At the front of a caulking gun, something has to hold the cartridge back while its piston is pushed with 1,200 N. That is this part.

Datum: its own outer front face, and the barrel's axis.

- The barrel is a half-round trough below the axis, 34.9 mm in outside radius and 0.9 mm thick. It starts 5 mm behind the datum and is spot welded to this part. Welded sheets may differ by 3:1 in thickness at most.
- The cartridge is 66 mm across and bears with the outer part of its front, beyond 27 mm radius. It is lowered in from above, with a nozzle up to 20 mm across.
- A rivet with a 4 mm tail is set through the underside, 8.5 mm behind the datum, and carries a swinging wire pin. The trough is notched round the rivet's set head, 9 mm wide, from its front edge to 13 mm behind the datum.

The gun is used outdoors. We make 200,000 a year.

The nozzle has to drop in from above, so the face that takes 1,200 N is cut by a slot from 11 mm below its centre to its top. That calls for thick sheet, but the weld to a 0.9 mm trough allows 2.7 mm at most. I choose S355, 2.5 mm thick, drawn to a shallow cup and powder coated.

A ring bead, 3 mm high at 20 mm radius, stiffens the face. It bulges forward and leaves a flat seat from 27 to 32 mm radius for the cartridge.

The slot is 22 mm wide, round at the bottom and open at the top. It is cut after drawing, as is the 4.3 mm rivet hole.

Below the axis the rim is 15 mm deep, which gives a 10 mm lap for the welds. Above, it is cut back from 10 mm to 3 mm at the top, so the cartridge can enter. I round the root of that step by 4 mm, as stress gathers there: an estimated 300 MPa against a yield of 355, to be tested.

The model, in OpenSCAD:

```openscad
// Front yoke.

$fn = 96;

RUN_OUT = 15;  // how far a press form runs on past the trimmed edge
BORE = 68;
CRADLE_T = 0.9;  // thick enough to be spot welded to the yoke
YOKE_T = 2.5;
YOKE_CORNER = 5;
STEP_ROOT = 4;
// the rim below the cradle's edge, above it, and at the top
YOKE_DEPTH = 15;
YOKE_STEP = 10;
YOKE_HORN = 3;
NOZZLE_SLOT = 22;  // for the quart cartridge's nozzle
// leaves a flat seat for the cartridge's rim
BEAD_R = 20;
BEAD_HEIGHT = 3;
BEAD_CREST = 6.5;
BEAD_ROOT = 3;
CRADLE_R = BORE / 2 + CRADLE_T;
YOKE_R = CRADLE_R + YOKE_T;
TAIL_HOLE = 4.3;
PIN_FROM_FRONT = 8.5;

rim = YOKE_R + 1;

function arc(centre, r, from, to) =
    let (steps = ceil(abs(to - from) * $fn / 360))
    [for (i = [0 : steps])
        let (a = from + (to - from) * i / steps)
        centre + r * [cos(a), sin(a)]];

// half section of the press form: radius along x, depth along y
module yoke_form(inset) {
    // the bead's crest and root arcs are tangent on the line between their centres
    bead_x = BEAD_CREST - BEAD_HEIGHT;
    reach = BEAD_CREST + BEAD_ROOT;
    dx = bead_x + BEAD_ROOT;
    dy = sqrt(pow(reach, 2) - pow(dx, 2));
    lean = atan2(dx, dy);
    end = inset + YOKE_DEPTH + RUN_OUT;
    polygon(concat(
        [[0, inset]],
        arc([BEAD_R - dy, -BEAD_ROOT], BEAD_ROOT + inset, 90, lean),
        arc([BEAD_R, bead_x], BEAD_CREST - inset, 180 + lean, 360 - lean),
        arc([BEAD_R + dy, -BEAD_ROOT], BEAD_ROOT + inset, 180 - lean, 90),
        arc([YOKE_R - YOKE_CORNER, YOKE_CORNER], YOKE_CORNER - inset, 270, 360),
        [[YOKE_R - inset, end], [0, end]]
    ));
}

module shell() {
    rotate([0, 90, 0])
        rotate_extrude($fn = 192)
            difference() {
                yoke_form(0);
                yoke_form(YOKE_T);
            }
}

module side() {
    rotate([90, 0, 0])
        linear_extrude(height = 2 * rim, center = true)
            offset(r = -STEP_ROOT)
                offset(delta = STEP_ROOT)
                    polygon([
                        [-RUN_OUT, -rim],
                        [YOKE_DEPTH, -rim],
                        [YOKE_DEPTH, 0],
                        [YOKE_STEP, 0],
                        [YOKE_HORN, rim],
                        [-RUN_OUT, rim]
                    ]);
}

module nozzle_slot() {
    rotate([90, 0, 90])
        linear_extrude(height = 2 * YOKE_DEPTH, center = true)
            hull() {
                circle(d = NOZZLE_SLOT);
                translate([0, 2 * YOKE_R])
                    circle(d = NOZZLE_SLOT);
            }
}

module tail_hole() {
    translate([PIN_FROM_FRONT, 0, -YOKE_R])
        cylinder(d = TAIL_HOLE, h = 4 * YOKE_T, center = true);
}

module yoke() {
    difference() {
        intersection() {
            shell();
            side();
        }
        nozzle_slot();
        tail_hole();
    }
}

yoke();
```
